Make a gripper jaw, 1,000 a year, that turns on a 10 mm pin and carries a bolt-on finger. From the pin, the cylinder axis lies 54 mm inboard; there a spool, 26 mm across with an 11 mm neck, drives the jaw by a 7.1 mm groove whose middle moves from 7 mm below the pin to 5.7 mm above it, with up to 1,552 N. The jaw runs in a greased slot 22.08 mm wide, its floor 11 mm below the pin and 13 mm below from 2 mm outboard to its open end at 14.5 mm, and must clear a cover that ends 40 mm inboard, 15.5 mm up. The finger blank is 22 mm wide, with two M6 screws 32 mm apart and two 5 mm dowels 48 mm apart; its seat lies 33 mm above the pin, and is level when the groove is 2 mm below it. Nobody greases the jaw in service.

Jaw and lever are one milled piece of 42CrMo4, so no joint sits between finger and drive. The 7 mm nose is hardened, and lies 44.5 mm from the pin; its tip clears the spool's neck by 0.5 mm at the closest.

Behind the nose the waist is 5.2 × 22 mm. The full force bends it at 1,552 × 3.8 / 99 ≈ 60 MPa.

The block is 61.5 mm long, which leaves about 4 mm of metal outside the finger's dowel holes. The flanks are ground to 22 mm and take the side loads in the slot.

A lined bush, 12 mm outside and 20 mm long, is pressed down to a shoulder that centres it in the width. A 16 mm pocket through the jaw stores grease for the flanks. The underside of the tail is eased by 6.5°, so it lies level with the floor, 0.5 mm clear, when closed.

CAD program (FreeCAD, mm):

```python
"""Jaw."""

import FreeCAD as App
import Part
from FreeCAD import Vector
from math import acos, asin, cos, degrees, radians, sin, tan

EDGE = 0.4  # broken edge
LEAD = 0.5  # lead-in of holes and pilots
POINT = 140  # drill point
PITCH = {3: 0.5, 5: 0.8, 6: 1}  # ISO coarse threads
PAST_TAP, PAST_REAMER = 2, 1.5  # the drill goes on by so many pitches, and by so many millimetres
THREAD_DEPTH = 12
DOWEL_DEPTH = 7
JAW_W = 22
BUSH_D, BUSH_L = 12, 20  # PTFE-lined wrapped bush to ISO 3547, in an H7 seat
BUSH_SEAT_H, SHOULDER_HOLE = (JAW_W + BUSH_L) / 2, 10.6  # pressed down to a shoulder, it lies in the middle of the jaw
JAW_IN, JAW_OUT, JAW_TOP, JAW_HEEL = 36, 25.5, 33, 9.5
POCKET_D, POCKET_AT = 16, (-20, 3)  # grease store for the flanks; it stays between the cheeks
TILT = 6.5  # closed, each jaw is turned inward by this angle
ARM, NOSE_D, NOSE_DROP, THROAT_R = 44.5, 7, 7, 5  # lever arm; closed, the nose lies NOSE_DROP below the pivot
FINGER_M, FINGER_SPAN, FINGER_DOWEL_D, FINGER_DOWEL_SPAN = 6, 32, 5, 48  # finger threads and H7 holes
JAW_MID = (JAW_OUT - JAW_IN) / 2
ARM_CLOSED = degrees(asin(NOSE_DROP / ARM))
ARM_DIP = ARM_CLOSED - TILT
NOSE = Vector(-ARM * cos(radians(ARM_DIP)), 0, -ARM * sin(radians(ARM_DIP)))


def core(m):
    """Tap drill of a metric thread."""
    return m - PITCH[m]


def point(d):
    """Length of a drill's point."""
    return d / 2 / tan(radians(POINT / 2))


def reamer_drill(d):
    """The drill that goes before a reamer."""
    return round(d) - 0.2


def polar(centre, radius, angle):
    return centre + Vector(radius * cos(radians(angle)), 0, radius * sin(radians(angle)))


def blind_hole(d, depth, drill_d, drill_depth):
    """The room of a hole that runs down from z = 0: lead-in, finished length, and what the drill leaves beyond."""
    tip = point(drill_d)
    lead_in = Part.makeCone(d / 2, d / 2 + LEAD, LEAD, Vector(0, 0, -LEAD))
    finished = Part.makeCylinder(d / 2, depth - LEAD, Vector(0, 0, -depth))
    drilled = Part.makeCylinder(drill_d / 2, drill_depth - depth, Vector(0, 0, -drill_depth))
    end = Part.makeCone(0, drill_d / 2, tip, Vector(0, 0, -drill_depth - tip))
    return lead_in.multiFuse([finished, drilled, end])


def tapped(m, depth):
    return blind_hole(m, depth, core(m), depth + PAST_TAP * PITCH[m])


def reamed(d, depth):
    return blind_hole(d, depth, reamer_drill(d), depth + PAST_REAMER)


def jaw_outline():
    """A square block with a round nose on a waisted tail. Its underside is eased, to lie level with the slot's floor when closed."""
    nose_r, apart = NOSE_D / 2, NOSE_D / 2 + THROAT_R
    up = degrees(acos((-JAW_IN - THROAT_R - NOSE.x) / apart))
    down = 2 * ARM_DIP - up
    above, below = polar(NOSE, apart, up), polar(NOSE, apart, down)
    run_out = degrees(asin((-nose_r - apart * sin(radians(down + TILT))) / THROAT_R)) - TILT
    toe = polar(below, THROAT_R, run_out)
    eased = toe.x + (toe.z + JAW_HEEL) / tan(radians(TILT))
    throat = polar(above, THROAT_R, 0)
    nose_up, nose_down = polar(NOSE, nose_r, up), polar(NOSE, nose_r, down)
    block = Part.makePolygon([
        toe,
        Vector(eased, 0, -JAW_HEEL),
        Vector(JAW_OUT - LEAD, 0, -JAW_HEEL),
        Vector(JAW_OUT, 0, -JAW_HEEL + LEAD),
        Vector(JAW_OUT, 0, JAW_TOP - LEAD),
        Vector(JAW_OUT - LEAD, 0, JAW_TOP),
        Vector(-JAW_IN + LEAD, 0, JAW_TOP),
        Vector(-JAW_IN, 0, JAW_TOP - LEAD),
        throat,
    ])
    tail = [
        Part.Arc(throat, polar(above, THROAT_R, -90), nose_up).toShape(),
        Part.Arc(nose_up, polar(NOSE, nose_r, 180), nose_down).toShape(),
        Part.Arc(nose_down, polar(below, THROAT_R, 90), toe).toShape(),
    ]
    return Part.Face(Part.Wire(block.Edges + tail))


outline = jaw_outline()
finger_thread, finger_dowel = tapped(FINGER_M, THREAD_DEPTH), reamed(FINGER_DOWEL_D, DOWEL_DEPTH)

jaw = outline.translated(Vector(0, JAW_W / 2, 0)).extrude(Vector(0, -JAW_W, 0))

across = Vector(0, 1, 0)
flank = Vector(0, -JAW_W / 2, 0)
jaw = jaw.cut(Part.makeCylinder(BUSH_D / 2, BUSH_SEAT_H, flank, across))
jaw = jaw.cut(Part.makeCylinder(SHOULDER_HOLE / 2, JAW_W, flank, across))
jaw = jaw.cut(Part.makeCylinder(POCKET_D / 2, JAW_W, flank + Vector(POCKET_AT[0], 0, POCKET_AT[1]), across))

flanks = [e for e in jaw.Edges if abs(abs(e.CenterOfMass.y) - JAW_W / 2) < 1e-4]
jaw = jaw.makeChamfer(EDGE, flanks)

for side in (-1, 1):
    jaw = jaw.cut(finger_thread.translated(Vector(JAW_MID + side * FINGER_SPAN / 2, 0, JAW_TOP)))
    jaw = jaw.cut(finger_dowel.translated(Vector(JAW_MID + side * FINGER_DOWEL_SPAN / 2, 0, JAW_TOP)))

result = jaw
Part.show(result)
```
